A small circuit board with two battery cells hangs inside a robot's base and has to come out through a window, 48 mm wide and 84 mm high, together with the lid that closes it. From the window's centre, the plate round it has four M3 threads at ±20 mm across and ±47.5 mm up, a screw head stands 30.5 mm to one side, a plug hood 35 mm to the other and another screw head 54.5 mm above; the board, 45 × 81 mm and 1.6 mm thick, has four holes on 37 × 73 mm and comes with 5 mm spacers and M3x10 screws. Oil mist must stay out past a foam gasket with steel stop rings 6 mm across, the lid must be earthed through those rings, and 1,200 a year are wanted.

The lid is also the board's carrier: four screws off, and cells and board come out in one hand.

It is a flat plate of DC01 steel, 4 mm thick, laser cut, tapped and painted. The thickness comes from the board's screws. An M3x10 passes 1.6 mm of board and 5 mm of spacer, which leaves 3.4 mm for thread in the lid without standing out of its front. A flat plate needs no tool, and bare steel under the stop rings earths it. The threads of the board's four screws and of the lid's own four lead past the gasket, so all eight go in with thread locker, which closes them to the mist.

The outline is 58 × 106 mm with 4 mm corners. It overlaps the window by 5 mm at the sides, enough for the gasket, and by 11 mm at top and bottom, where the four fixing holes of 3.4 mm lie. It stays 1.5 mm clear of the nearest screw head.

The model, in CadQuery:

```python
"""Battery cover. x runs across, y up, and z from the outer face into the base; the window's centre is at (-35, 132)."""

import cadquery as cq

CLEAR = {2.5: 2.9, 3: 3.4, 4: 4.5, 5: 5.5, 6: 6.6, 8: 9, 10: 11}
PANEL_T = 4
HATCH_AT = (-35, 132)
HATCH = (50, 98)
HATCH_SCREWS = [(HATCH_AT[0] + y, HATCH_AT[1] + z) for y in (-20, 20) for z in (-47.5, 47.5)]
BOARD_HOLES = (37, 73)


def corners(w, h, at=(0, 0)):
    return [(at[0] + a * w / 2, at[1] + b * h / 2) for a, b in ((-1, -1), (1, -1), (1, 1), (-1, 1))]


r = 4
t = PANEL_T
holes = [(HATCH_SCREWS, CLEAR[3]), (corners(*BOARD_HOLES, HATCH_AT), 3)]

part = (
    cq.Workplane("XY")
    .center(*HATCH_AT)
    .rect(HATCH[0] + 2 * r, HATCH[1] + 2 * r)
    .extrude(t)
    .edges("|Z")
    .fillet(r)
)
for places, d in holes:
    part = part.faces(">Z").workplane(origin=(0, 0, 0)).pushPoints(places).hole(d)

result = part
```
